An oil-mist lubricator for one air tool needs its main housing. Air crosses it level, between ends 42 mm apart. Heights count from that axis.
- Each end takes a metal insert: a 24 mm hexagon 6.5 mm deep, then an 18.85 mm sealed spigot to 12.5 mm. Fitters apply 10 N m.
- The inlet insert traps a 14 mm throat ring, 3.4 mm long, and a 2.5 mm thick rubber flap that swings downstream.
- An oil bowl hangs below on M34 x 1.5, with its O-ring above the thread in a 31.4 mm bore. It needs upstream pressure.
- Oil rises in a 4 mm tube, passes a 3 mm check ball and enters a clear lid. It drips back down an 8 mm sight tube of 5.5 mm bore, 6.7 mm downstream of centre.
- The lid seals in a 30.2 mm bore and is clamped at +20.5 mm. At 15 bar it lifts with 1,070 N.
- Oil poured in through the lid must reach the bowl.
- A flange with aprons at front and back clamps the lid, with four 2.9 mm tapping screws on a 30 mm square. Four 2.2 mm cross screws lock the inserts.
- G1/8 ports open at front and back, at +5 mm. Two M4 screws hold the housing to a wall. A jacket round the bowl keys into the housing with two tabs.
- We mould plastics, with four side slides at most. Volume: 50,000 a year.

Air, rising oil, falling drops and filling oil each need their own way into one housing. PA6-GF30 is injection moulded, with each passage along one of the six directions that two mould halves and four slides allow.

The inlet bore steps down to a shoulder that leaves 2 mm for the 2.5 mm flap, so its rim is squeezed by 20%. Behind it, a 10.4 mm space lets the flap swing before the bore narrows to an 8 mm duct.

The suction tube pushes into a 3.6 mm socket, 0.4 mm under its own size, so it grips and seals. A 2.1 mm riser leads on to a conical seat for the ball. A pedestal closes the lid's oil space from below and carries a 6 mm spigot for the sight tube. Drops fall through its 2 mm hole straight into the duct.

A 1 mm hole ahead of the flap feeds upstream pressure to the bowl. Filling oil runs down a separate channel beside the duct.

The part in FreeCAD (millimetres):

```python
"""Lubricator body."""

import FreeCAD as App
import Part
from FreeCAD import Vector
from math import cos, radians, sin, sqrt, tan

DRAFT, DEEP_DRAFT = 0.6, 1  # degrees
WALL = 2
PLAY = 0.2  # between mouldings
EDGE = 0.3
LEAD_IN = 0.8
GLAND = 1.15
FINE_GLAND = 0.95
FINE_GROOVE = 1.6
MODULE = 42
HALF = MODULE / 2
BODY_TOP, BODY_BOTTOM, BODY_CHAMFER = 16.5, -24.5, 2
PANEL_W, PANEL_Y, PANEL_TOP, PANEL_BOTTOM = 20.6, 21.8, 13.5, -13
STRIP_X, STRIP_W, STRIP_BOTTOM, RIBS, RIB_PITCH, RIB_ROOT, RIB_TIP = 11.3, 9.2, -20, 33, 1.1, 21.2, 21.6
POCKET_X, POCKET_TOP, POCKET_BOTTOM, PORT_BOSS_AF, SLEEVE_R, SOCKET_R = 13.3, 13.5, -22.2, 31, 3.15, 20.5
G18_D = 9.73
G18_DRILL = 8.8
G18_DEPTH = 8.5
AUX_Z, AUX_SEAT_D, AUX_SEAT_Y, AUX_RELIEF_D, AUX_RELIEF_L = 5, 15.5, 19.3, 10, 0.9
DIAL_D, DIAL_Z, DIAL_DEPTH = 5, -19, 0.4  # recess of the mould's date insert
AUX_BOSS_D, AUX_PASSAGE_D, TAP_ROOM, CORING_X, CORING_Y = 13.6, 3.5, 1.5, (6.3, 11.8), (17.6, 18.8)
CORE_PINS, CORE_PIN_D = (32, 19), 3.4
CROSS_X, CROSS_Z, CROSS_HOLE_D = 17.75, 10.4, 4.6
CROSS_SEAT_Y, CROSS_END_Y, CROSS_CLEAR_D, CROSS_PILOT_D = -10.8, 12.5, 2.4, 1.75
MOUNT_X, MOUNT_Z, MOUNT_D = 16.75, -15.8, 4.2  # for M4 wall screws
SCREW_PITCH = 30
POST_D = 6.4
POST_TOP = 20.8
PILOT_D = 2.3
PILOT_DEPTH = 7.5
RING_R, RING_TOP, RECESS_R, CHAMBER_R, PORT_WALL_R = 16.7, 20.5, 15.1, 12.5, 11.3
BOWL_THREAD = 34
CEILING = -19
COLLAR_R = 18.7
COLLAR_END = -32
BOWL_SEAL_D = 31.4
BOWL_THREAD_END = -23.8
GALLERY_R, GALLERY_LOW, GALLERY_HIGH, INNER_X, INNER_Y = 14.4, -6.5, -1.5, 7, 8.2
HEX_AF, BUSHING_L = 24, 12.5
HEX_L = 6.5
SPIGOT_BORE = 19
PLUG_HEAD = PANEL_Y - AUX_SEAT_Y
APRON_Y = 20.4
PAD_Y = 20.5
TAB_Y = 19.1
DISC_R = 15
DISC_TOP = 25.5
DOME_X = 6.7
DISC_T = 4.5
SKIRT_L = 4
DRIP_D = 2
FEED_D = 1
RECESS_FLOOR = RING_TOP - SKIRT_L - PLAY
PEDESTAL, PEDESTAL_R, PEDESTAL_SEAL_Z, PEDESTAL_CORE, PEDESTAL_CORE_D = (4.9, 0.9), 6.6, 18.1, (1.5, -0.5), 3.2
PEDESTAL_BORE_R, WEB_Z = PEDESTAL_R + FINE_GLAND, BODY_TOP - WALL
RISER, RISER_D, RISER_TOP, SUMP_Z = (4.3, 6.1), 2.1, 11.5, 8.5
CAGE, CAGE_D, BALL_D, BALL_LIFT = (3.5, 4.6), 3.5, 3, 1.5
BALL_Z = DISC_TOP - DISC_T - BALL_LIFT - BALL_D / 2
TUBE_D = 4
TUBE_TOP = -11
TUBE_SOCKET_D = 3.6
VENTURI_D = 14
VENTURI_L = 3.4
DUCT_D = 8
SWING_D = 10.4
FLARE_FROM = -1
FLARE_TO = 2
TONGUE_T = 2
FLAP_X = BUSHING_L - HALF + VENTURI_L
SIGHT_SPIGOT_D = 6
SIGHT_SPIGOT_L = 3
CORNERS = [(x * SCREW_PITCH / 2, y * SCREW_PITCH / 2) for x in (-1, 1) for y in (-1, 1)]
CROSS_PLACES = [(x * CROSS_X, z * CROSS_Z) for x in (-1, 1) for z in (-1, 1)]
ORIGIN, X, Y, Z = Vector(0, 0, 0), Vector(1, 0, 0), Vector(0, 1, 0), Vector(0, 0, 1)


def lean(height, angle=DRAFT):
    """What the draft takes off a wall of this height."""
    return abs(height) * tan(radians(angle))


def level(z, x=0, y=0):
    return Vector(x, y, z)


def closed(points):
    return Part.makePolygon(points + points[:1])


def loft(start, end):
    return Part.makeLoft([start, end], True, True)


def revolved(profile, base=ORIGIN, axis=Z):
    """Revolves (radius, height) points about the axis through the base."""
    solid = Part.Face(closed([Vector(r, 0, z) for r, z in profile])).revolve(ORIGIN, Z, 360)
    solid.Placement = App.Placement(base, App.Rotation(Z, axis))
    return solid


def rod(d, length, base=ORIGIN, axis=Z, taper=0):
    """A round boss or hole that starts on the base and narrows by the taper."""
    way = axis * (1 if length > 0 else -1)
    if taper == 0:
        return Part.makeCylinder(d / 2, abs(length), base, way)
    return Part.makeCone(d / 2, d / 2 - lean(length, taper), abs(length), base, way)


def corner_arc(centre, start, end, radius):
    """An arc about the centre from one unit direction to another."""
    middle = (start + end).normalize()
    return Part.Arc(centre + start * radius, centre + middle * radius, centre + end * radius).toShape()


def rounded(centres, radius, normal):
    """A polygon with round corners, from the corners' centres taken anticlockwise about the normal."""
    following = centres[1:] + centres[:1]
    sides = [(b - a).cross(normal).normalize() for a, b in zip(centres, following)]
    edges = []
    for k, centre in enumerate(centres):
        edges.append(corner_arc(centre, sides[k - 1], sides[k], radius))
        edges.append(Part.LineSegment(centre + sides[k] * radius, following[k] + sides[k] * radius).toShape())
    return Part.Wire(edges)


def rectangle(x0, x1, y0, y1, z):
    return [Vector(x0, y0, z), Vector(x1, y0, z), Vector(x1, y1, z), Vector(x0, y1, z)]


def hexagon(x, flat):
    """Corners of a hexagon across the x axis, from its radius to a flat."""
    r = flat / cos(radians(30))
    return [Vector(x, r * cos(radians(a)), r * sin(radians(a))) for a in range(0, 360, 60)]


def block(x0, x1, y0, y1, start, stop, corner=0.8):
    """An upright drafted block with round corners, widest at its start."""
    (x0, x1), (y0, y1) = sorted((x0, x1)), sorted((y0, y1))
    sides = (x0 + corner, x1 - corner, y0 + corner, y1 - corner)
    return loft(rounded(rectangle(*sides, start), corner, Z),
                rounded(rectangle(*sides, stop), corner - lean(stop - start), Z))


def both_sides(shape):
    return [shape, shape.rotated(ORIGIN, Z, 180)]


def end_hollows():
    """The lightening pockets and the bushing's seat in a body's +x end."""
    end, depth = Vector(HALF, 0, 0), HALF - POCKET_X
    outlines = []
    for x, inset in ((HALF, 0), (POCKET_X, lean(depth))):
        y, low, high = HALF - WALL - inset, POCKET_BOTTOM + inset, POCKET_TOP - inset
        outlines.append(closed([Vector(x, -y, low), Vector(x, y, low), Vector(x, y, high), Vector(x, -y, high)]))
    pocket = loft(*outlines)
    flat = PORT_BOSS_AF / 2 + lean(depth) - 3
    boss = loft(rounded(hexagon(POCKET_X, flat), 3, X), rounded(hexagon(HALF, flat), 3 - lean(depth), X))
    sleeves = []  # sleeves round the cross and wall holes
    for x, z in ((CROSS_X, CROSS_Z), (CROSS_X, -CROSS_Z), (MOUNT_X, MOUNT_Z)):
        top, bottom = Vector(x, -HALF, z + SLEEVE_R), Vector(x, -HALF, z - SLEEVE_R)
        sides = Part.makePolygon([top, Vector(0, -HALF, z + SLEEVE_R + lean(x)), Vector(0, -HALF, z - SLEEVE_R - lean(x)), bottom])
        nose = Part.Arc(bottom, Vector(x + SLEEVE_R, -HALF, z), top).toShape()
        sleeves.append(Part.Face(Part.Wire(sides.Edges + [nose])).extrude(Y * MODULE))
    socket = rod(2 * SOCKET_R, PANEL_BOTTOM - BODY_BOTTOM, level(BODY_BOTTOM))
    hollow = pocket.cut(boss)
    for tool in sleeves + [socket]:
        hollow = hollow.cut(tool)
    flat = (HEX_AF + PLAY) / 2
    seat = loft(closed(hexagon(HALF, flat)), closed(hexagon(HALF - HEX_L, flat - lean(HEX_L))))
    r = SPIGOT_BORE / 2
    bore = revolved([(0, -HEX_L), (r + LEAD_IN / 2, -HEX_L), (r, -HEX_L - LEAD_IN), (r, -BUSHING_L), (0, -BUSHING_L)], end, X)
    dial = rod(DIAL_D, SOCKET_R - DIAL_DEPTH - HALF, Vector(HALF, 0, DIAL_Z), X)
    return hollow.fuse([seat, bore, dial]).removeSplitter()


def face_hollows():
    """The holes that open to a body's front and back."""
    holes = [rod(AUX_PASSAGE_D, 2 * AUX_SEAT_Y, Vector(0, -AUX_SEAT_Y, AUX_Z), Y)]
    for side in (-1, 1):
        for d, depth in ((AUX_SEAT_D, PLUG_HEAD), (AUX_RELIEF_D, -AUX_RELIEF_L), (G18_D, -G18_DEPTH), (G18_DRILL, -G18_DEPTH - TAP_ROOM)):
            holes.append(rod(d, depth, Vector(0, side * AUX_SEAT_Y, AUX_Z), Y * side))
    for x, z in CROSS_PLACES:
        steps = ((CROSS_HOLE_D, -PANEL_Y, CROSS_SEAT_Y), (CROSS_CLEAR_D, CROSS_SEAT_Y, 0), (CROSS_PILOT_D, 0, CROSS_END_Y), (CROSS_HOLE_D, PANEL_Y, CROSS_END_Y))
        for d, start, stop in steps:
            holes.append(rod(d, stop - start, Vector(x, start, z), Y, DRAFT * (d == CROSS_HOLE_D)))
    for x in (-MOUNT_X, MOUNT_X):
        mouth = MOUNT_D / 2 + lean(PANEL_Y) / 2
        holes.append(revolved([(0, -PANEL_Y), (mouth, -PANEL_Y), (MOUNT_D / 2, 0), (mouth, PANEL_Y), (0, PANEL_Y)], Vector(x, 0, MOUNT_Z), Y))
    return holes


def well_outline(z, inset):
    """A well beside the ring, with corners of radius 1, drawn in by the inset."""
    (near, far), deep, ring = CORING_X, CORING_Y[0], RING_R + 0.1
    left, right = near + 1, far - 1
    a = Vector(left, sqrt((ring + 1) ** 2 - left ** 2), 0)
    b = Vector(right, sqrt((ring + 1) ** 2 - right ** 2), 0)
    to_a, to_b = a * (1 / (ring + 1)), b * (1 / (ring + 1))
    corners = [
        (b, to_b * -1, X),
        (Vector(right, deep - 1, 0), X, Y),
        (Vector(left, deep - 1, 0), Y, X * -1),
        (a, X * -1, to_a * -1),
    ]
    r = 1 - inset
    edges = [corner_arc(ORIGIN, to_a, to_b, ring + inset)]
    for k, (centre, start, end) in enumerate(corners):
        edges.append(corner_arc(centre, start, end, r))
        if k < 3:
            edges.append(Part.LineSegment(centre + end * r, corners[k + 1][0] + end * r).toShape())
    wire = Part.Wire(edges)
    wire.translate(Vector(0, 0, z))
    return wire


def top_coring():
    far, shallow = CORING_X[1], CORING_Y[1]
    bottom = CEILING + 2 * WALL
    # evens the walls under the flange
    well = loft(well_outline(BODY_TOP, 0), well_outline(bottom, lean(BODY_TOP - bottom)))
    wells = [well, well.mirror(ORIGIN, X)]
    wells += [shape.mirror(ORIGIN, Y) for shape in wells]
    rim = block(-far + 1, far - 1, -shallow, shallow, BODY_TOP, AUX_Z + AUX_SEAT_D / 2)
    rim = rim.cut(rod(2 * RING_R, AUX_Z - BODY_TOP, level(BODY_TOP), Z, -DRAFT))
    pins = [rod(CORE_PIN_D, POCKET_TOP + PLAY - BODY_TOP, level(BODY_TOP, x * CORE_PINS[0] / 2, y * CORE_PINS[1] / 2), Z, DRAFT)
            for x in (-1, 1) for y in (-1, 1)]
    return [*wells, rim, *pins]


def top_chamber():
    # its floor follows the ports
    chamber = rod(2 * CHAMBER_R + 1, AUX_Z - RING_TOP, level(RING_TOP), Z, DRAFT)
    chamber = chamber.cut(rod(2 * PORT_WALL_R, MODULE, Vector(-HALF, 0, 0), X))
    return chamber.cut(rod(AUX_BOSS_D, MODULE, Vector(0, -HALF, AUX_Z - PLAY), Y))


def tab_pocket():
    """The recess for the jacket's tab, cored on behind the panel."""
    x = PANEL_W / 2 + PLAY
    pocket = block(-x, x, TAB_Y - PLAY, PANEL_Y + 1, BODY_BOTTOM, PANEL_BOTTOM, corner=0.2)
    core = block(-x + WALL, x - WALL, TAB_Y - PLAY, PAD_Y, BODY_BOTTOM, AUX_Z - AUX_SEAT_D / 2 - 3, corner=0.4)
    return pocket.fuse(core).removeSplitter()


def gallery_floor():
    """The room over the bowl, up to the ports."""
    x, inset = HALF - HEX_L - 1.5, lean(GALLERY_LOW - CEILING)
    room = loft(closed(rectangle(-x, x, -HALF, HALF, CEILING)),
                closed(rectangle(-x + inset, x - inset, -HALF + inset, HALF - inset, GALLERY_LOW)))
    return room.cut(rod(2 * PORT_WALL_R, MODULE, Vector(-HALF, 0, 0), X))


def body_shell():
    """The outer shape with its screw posts, the bowl's threaded bore and the chamber under the lid."""
    low = BODY_BOTTOM + BODY_CHAMFER
    section = [(-HALF, BODY_TOP), (-HALF, low), (-HALF + BODY_CHAMFER, BODY_BOTTOM),
               (HALF - BODY_CHAMFER, BODY_BOTTOM), (HALF, low), (HALF, BODY_TOP)]
    body = Part.Face(closed([Vector(-HALF, y, z) for y, z in section])).extrude(X * MODULE)
    panel = Part.makeBox(PANEL_W, 2 * PANEL_Y, PANEL_TOP - PANEL_BOTTOM, Vector(-PANEL_W / 2, -PANEL_Y, PANEL_BOTTOM))
    ribs = [(RIB_TIP if k % 2 else RIB_ROOT, STRIP_BOTTOM + k * RIB_PITCH / 2) for k in range(2 * RIBS + 1)]
    strip = [(HALF, STRIP_BOTTOM), *ribs, (HALF, ribs[-1][1])]
    strips = []
    for x in (STRIP_X, -STRIP_X - STRIP_W):
        for side in (-1, 1):
            strips.append(Part.Face(closed([Vector(x, side * y, z) for y, z in strip])).extrude(X * STRIP_W))
    body = body.fuse([panel, *strips]).removeSplitter()
    # recesses for the flange's aprons
    width = PANEL_W + 2 * PLAY
    aprons = [Part.makeBox(width, 2, 2 * (BODY_TOP - PANEL_TOP), Vector(-width / 2, side * (APRON_Y - PLAY + 1) - 1, PANEL_TOP))
              for side in (-1, 1)]
    body = body.cut(aprons)
    body = body.cut(top_coring())
    body = body.cut(both_sides(tab_pocket()))
    collar = rod(2 * COLLAR_R, COLLAR_END - BODY_BOTTOM, level(BODY_BOTTOM), Z, DEEP_DRAFT)
    ring = rod(2 * RING_R, RING_TOP - BODY_TOP, level(BODY_TOP), Z, DRAFT)
    # ribs from the ring to the posts
    length = SCREW_PITCH * sqrt(2)
    rib = Part.makeBox(length, 3, 3, Vector(-length / 2, -1.5, BODY_TOP))
    post_ribs = [rib.rotated(ORIGIN, Z, angle) for angle in (45, -45)]
    posts = [rod(POST_D, POST_TOP - BODY_TOP, level(BODY_TOP, *corner), Z, DRAFT) for corner in CORNERS]
    body = body.fuse([collar, ring, *post_ribs, *posts]).removeSplitter()
    body = body.cut([rod(PILOT_D, -PILOT_DEPTH, level(POST_TOP, *corner)) for corner in CORNERS])
    r, seal = BOWL_THREAD / 2, BOWL_SEAL_D / 2  # the bowl seals in a plain bore past its thread
    body = body.cut(revolved([(0, COLLAR_END), (r, COLLAR_END), (r, BOWL_THREAD_END), (seal, BOWL_THREAD_END + 1), (seal, CEILING), (0, CEILING)]))
    return body.cut(top_chamber())


def lubricator_passages():
    """The venturi's seat with room for the flap to swing, and the duct behind it."""
    floor, shoulder, swing = HALF - BUSHING_L, FLAP_X + TONGUE_T, SWING_D / 2
    return [
        rod(SPIGOT_BORE - 1, floor - INNER_X, Vector(-floor, 0, 0), X),
        rod(VENTURI_D + PLAY, floor + shoulder, Vector(-floor, 0, 0), X, DRAFT),
        revolved([(0, shoulder), (swing + lean(FLARE_FROM - shoulder), shoulder), (swing, FLARE_FROM), (DUCT_D / 2, FLARE_TO), (0, FLARE_TO)], ORIGIN, X),
        rod(DUCT_D, floor - FLARE_TO, Vector(FLARE_TO, 0, 0), X, -DRAFT),
    ]


def riser():
    return rod(RISER_D, TUBE_TOP - RISER_TOP, level(RISER_TOP, *RISER), Z, -DRAFT)


def filling_channel():
    return block(AUX_PASSAGE_D / 2 + 1, INNER_X - PLAY, -DUCT_D / 2 - 1, -INNER_Y, GALLERY_LOW, RISER_TOP)


def sight_spigot(way):
    """What each end of the sight tube is pushed onto, from its tip."""
    r = SIGHT_SPIGOT_D / 2
    return [(r - EDGE, way * SIGHT_SPIGOT_L), (r, way * (SIGHT_SPIGOT_L - LEAD_IN)), (r, 0)]


gallery = gallery_floor()
for side in (-1, 1):
    gallery = gallery.fuse(block(1.5 - INNER_X, INNER_X, side * (VENTURI_D / 2 + 1.5), side * HALF, CEILING, GALLERY_HIGH))
    gallery = gallery.fuse(block(0, INNER_X, side * (DUCT_D / 2 + WALL), side * HALF, CEILING, GALLERY_HIGH))
gallery = gallery.fuse(block(FLARE_FROM - EDGE, INNER_X - PLAY, -HALF, HALF, CEILING, GALLERY_LOW))
gallery = gallery.common(rod(2 * GALLERY_R, -CEILING, level(CEILING), Z, DRAFT))
gallery = gallery.cut(rod(TUBE_D + 2.6, -CEILING, level(CEILING, *RISER), Z, -DRAFT)).removeSplitter()

body = body_shell()
recess = DISC_R + 0.15
body = body.cut(revolved([(0, WEB_Z), (RECESS_R - GLAND, WEB_Z), (RECESS_R - GLAND, RECESS_FLOOR), (RECESS_R, RECESS_FLOOR),
                          (recess, RING_TOP - LEAD_IN), (recess + LEAD_IN / 2, RING_TOP), (0, RING_TOP)]))
body = body.cut(block(1.5 - INNER_X, INNER_X, -INNER_Y - PLAY, INNER_Y + PLAY, BODY_TOP, SUMP_Z))
(x, y), foot, ledge = PEDESTAL, PEDESTAL_BORE_R - 0.15, PEDESTAL_SEAL_Z - FINE_GROOVE / 2  # the pedestal closes the dome from below
pedestal = revolved([(0, AUX_Z), (foot + lean(ledge - AUX_Z), AUX_Z), (foot, ledge), (PEDESTAL_R, ledge), (PEDESTAL_R, RING_TOP - EDGE),
                     (PEDESTAL_R - EDGE / 2, RING_TOP), (0, RING_TOP)], level(0, x, y))
web = block(x, POCKET_X - PLAY, y - 5, y + 5, AUX_Z, WEB_Z)  # a web ties it to the wall
riser_boss = rod(TUBE_D + 2 * WALL, RISER_TOP + 1 - AUX_Z, level(AUX_Z, *RISER), Z, DRAFT)
spigot = revolved([(0, SIGHT_SPIGOT_L), *sight_spigot(1), (0, 0)], level(RING_TOP, DOME_X))
for boss in (pedestal, web, riser_boss, spigot):
    body = body.fuse(boss)
body = body.removeSplitter()
body = body.cut(gallery)
for hollow in both_sides(end_hollows()):
    body = body.cut(hollow)
body = body.cut(face_hollows())
body = body.cut(riser())
for passage in lubricator_passages():
    body = body.cut(passage)
body = body.cut(rod(PEDESTAL_CORE_D, SUMP_Z + 1 - RING_TOP, level(RING_TOP, *PEDESTAL_CORE), Z, DRAFT))
body = body.cut(rod(DRIP_D, RING_TOP + SIGHT_SPIGOT_L, level(0, DOME_X), Z, -DEEP_DRAFT))
cage, inlet, apex = CAGE_D / 2, RISER_D / 2, BALL_Z - BALL_D / sqrt(2)
body = body.cut(revolved([(0, SUMP_Z), (inlet, SUMP_Z), (inlet + 0.1, apex + inlet + 0.1), (cage, apex + cage), (cage, RING_TOP), (0, RING_TOP)], level(0, *CAGE)))
body = body.cut(revolved([(0, CEILING), (TUBE_D / 2, CEILING), (TUBE_SOCKET_D / 2 + lean(TUBE_TOP - CEILING), CEILING + LEAD_IN),
                          (TUBE_SOCKET_D / 2, TUBE_TOP), (0, TUBE_TOP)], level(0, *RISER)))
body = body.cut(filling_channel())
body = body.cut(rod(FEED_D, -CEILING, level(CEILING, -INNER_X - 0.75)))  # air feed to the bowl, so small that the bowl vents when it is opened for filling

result = body.removeSplitter()
Part.show(result)
```
